Two people lift a walking robot of up to 70 kg, each by one of these.

It stands on two level 25 mm tubes whose axes are 160 mm apart. A plastic saddle makes a flat seat 2 mm above the top of each tube. An M6 screw comes up through each tube and reaches 8 mm past the saddle. The grip must suit a full hand, in gloves if need be, with at least 30 mm free under it. It should rise no more than 65 mm above the saddles, to stay out of a rider's way. Allow 350 N upward. Indoor use, two a year.

The screws come from below, so the ends need threads. Tube would need plugs for that; solid bar can simply be tapped. I bend 20 mm round bar in 6061 into a U with its legs 160 mm apart and tap each end M6, 10 mm deep, for the 8 mm that the screw reaches in.

The bends have a 30 mm radius at the centreline. They leave a straight grip of 100 mm and about 13 mm of straight leg at each end for the thread. The grip's underside is 33.5 mm above the saddles and its top 53.5 mm, within both limits.

Strength is ample. As a simple beam the grip sees 350 × 160 / 4 = 14 N m, or 18 MPa. The diameter is there for the hand.

The bar is bent annealed, then solution-treated and aged to T6, and powder coated.

The model, in CadQuery:

```python
"""Handle."""

import cadquery as cq

PITCH = {3: 0.5, 4: 0.7, 5: 0.8, 6: 1.0}
TAP_DRILL = {3: 2.5, 4: 3.3, 5: 4.2, 6: 5.0}
RIB_Y = (-96, 64)
CROSS_D = 25
CROSS_Z = 954
HANDLE_D = 20
HANDLE_Z = 1012
HANDLE_R = 30  # bend radius
SADDLE_T = 2


def tapped(d, depth):
    """A blind tapped hole, up from z = 0: the thread, three pitches more of tap drill, and the drill's point."""
    r, floor = TAP_DRILL[d] / 2, depth + 3 * PITCH[d]
    return (
        cq.Workplane("XZ")
        .polyline([(0, -1), (d / 2, -1), (d / 2, depth), (r, depth), (r, floor), (0, floor + 0.6 * r)])
        .close()
        .revolve(360, (0, 0), (0, 1))
    )


HANDLE_SPAN, HANDLE_RISE, HANDLE_THREAD = RIB_Y[1] - RIB_Y[0], HANDLE_Z - CROSS_Z - CROSS_D / 2 - SADDLE_T, 10

path = (
    cq.Workplane("YZ")
    .moveTo(0, 0)
    .lineTo(0, HANDLE_RISE - HANDLE_R)
    .tangentArcPoint((HANDLE_R, HANDLE_RISE), relative=False)
    .lineTo(HANDLE_SPAN - HANDLE_R, HANDLE_RISE)
    .tangentArcPoint((HANDLE_SPAN, HANDLE_RISE - HANDLE_R), relative=False)
    .lineTo(HANDLE_SPAN, 0)
)
handle = cq.Workplane("XY").circle(HANDLE_D / 2).sweep(path)
for y in (0, HANDLE_SPAN):
    handle = handle.cut(tapped(6, HANDLE_THREAD).translate((0, y, 0)))

result = handle
```
